This plate closes the top of a quadcopter's frame and carries its battery. Datum: the craft's centre, x to the side.

Four arms leave at 45° to the axes. Each offers a flat seat with M2.5 threads at radius 36, 8 mm either side of the arm's centreline, and at radius 56, 11.5 mm either side. The seat ends at a step at radius 63.7 and is about 32 mm wide there. Each arm also has an oval window, 22 x 14 mm, at radius 47, which should stay open.

The battery, 102 x 34 x 24 mm, lies along x on the centre. Under it a self-adhesive foam pad, 80 x 30 x 3 mm, is stuck to the plate, also along x and on the centre. A strap 18 mm wide and 1.5 mm thick goes round battery and plate together. Some users turn the battery along y.

Rotor thrust of 8 N at radius 225 puts about 40 N into the plate's plane at each arm. We need 10,000 a year for dry indoor use.

The plate works in its own plane, so a flat sheet is enough. I use 1.6 mm FR4, routed to outline by a circuit-board supplier but without copper.

Each of the four lobes is 33 mm wide at its end and stops at radius 63.5, 0.2 mm short of the arm's step. Between the lobes the edge curves in to radius 47, because little load runs there. The whole is about 112 mm square. Sixteen holes of 2.7 mm clear the M2.5 screws.

A 21 x 10 mm slot lies over each arm's window. The narrowest neck on the way to the centre, between two of the strap's slots, is 9.7 mm wide. Even if it took all 40 N, it would see 40 / (9.7 x 1.6) = 2.6 MPa.

The strap drops at y = ±17 to ±18.5, through slots of 28 x 10 mm centred at ±21. Two slots of 22 x 3 mm at x = ±21 serve a battery turned lengthwise. The foam pad reaches to x = ±40 and y = ±15 and so covers both: whoever turns the battery must first peel the pad off and stick a new one along y. That one ends at x = ±15, 4.5 mm short of the slots. Four more slots, 28 x 6 mm, lie at radius 38.

The model, in build123d:

```python
"""Upper plate."""

from functools import cache
from math import cos, radians, sin
from build123d import *

HEADINGS = (225, 315, 45, 135)  # arms of rotors 1 to 4; 1 and 3 turn anticlockwise
PLATE_T = 1.6
POST_R, POST_Y = 56, 11.5
POST_HOLES = [(POST_R, -POST_Y), (POST_R, POST_Y)]
TONGUE_HOLES = [(36, -8), (36, 8)]
FRAME_HOLE = 2.7  # clearance for M2.5
ARM_STEP = 63.5
UPPER_HALF, UPPER_WAIST = 16.5, 47
STRAP_SLOT_Y = 21


def turned(x, y, angle):
    a = radians(angle)
    return x * cos(a) - y * sin(a), x * sin(a) + y * cos(a)


def on_all_arms(places):
    return [turned(x, y, heading) for heading in HEADINGS for x, y in places]


@cache
def make_upper_plate():
    with BuildPart() as plate:
        with BuildSketch() as outline:
            with BuildLine():
                for heading in HEADINGS:
                    Line(turned(ARM_STEP, -UPPER_HALF, heading), turned(ARM_STEP, UPPER_HALF, heading))
                    ThreePointArc(turned(ARM_STEP, UPPER_HALF, heading), turned(UPPER_WAIST, 0, heading + 45), turned(ARM_STEP, -UPPER_HALF, heading + 90))
            make_face()
            fillet(outline.vertices(), 2)
            with PolarLocations(49, 4, 45):
                SlotOverall(21, 10, mode=Mode.SUBTRACT)
            with PolarLocations(UPPER_WAIST - 9, 4):
                SlotOverall(28, 6, rotation=90, mode=Mode.SUBTRACT)
            with GridLocations(0, 2 * STRAP_SLOT_Y, 1, 2):
                RectangleRounded(28, 10, 4, mode=Mode.SUBTRACT)
            with GridLocations(2 * STRAP_SLOT_Y, 0, 2, 1):
                SlotOverall(22, 3, rotation=90, mode=Mode.SUBTRACT)  # for a pack that lies lengthwise
            with Locations(*on_all_arms(POST_HOLES + TONGUE_HOLES)):
                Circle(FRAME_HOLE / 2, mode=Mode.SUBTRACT)
        extrude(amount=PLATE_T)
    return plate.part


result = make_upper_plate()
```
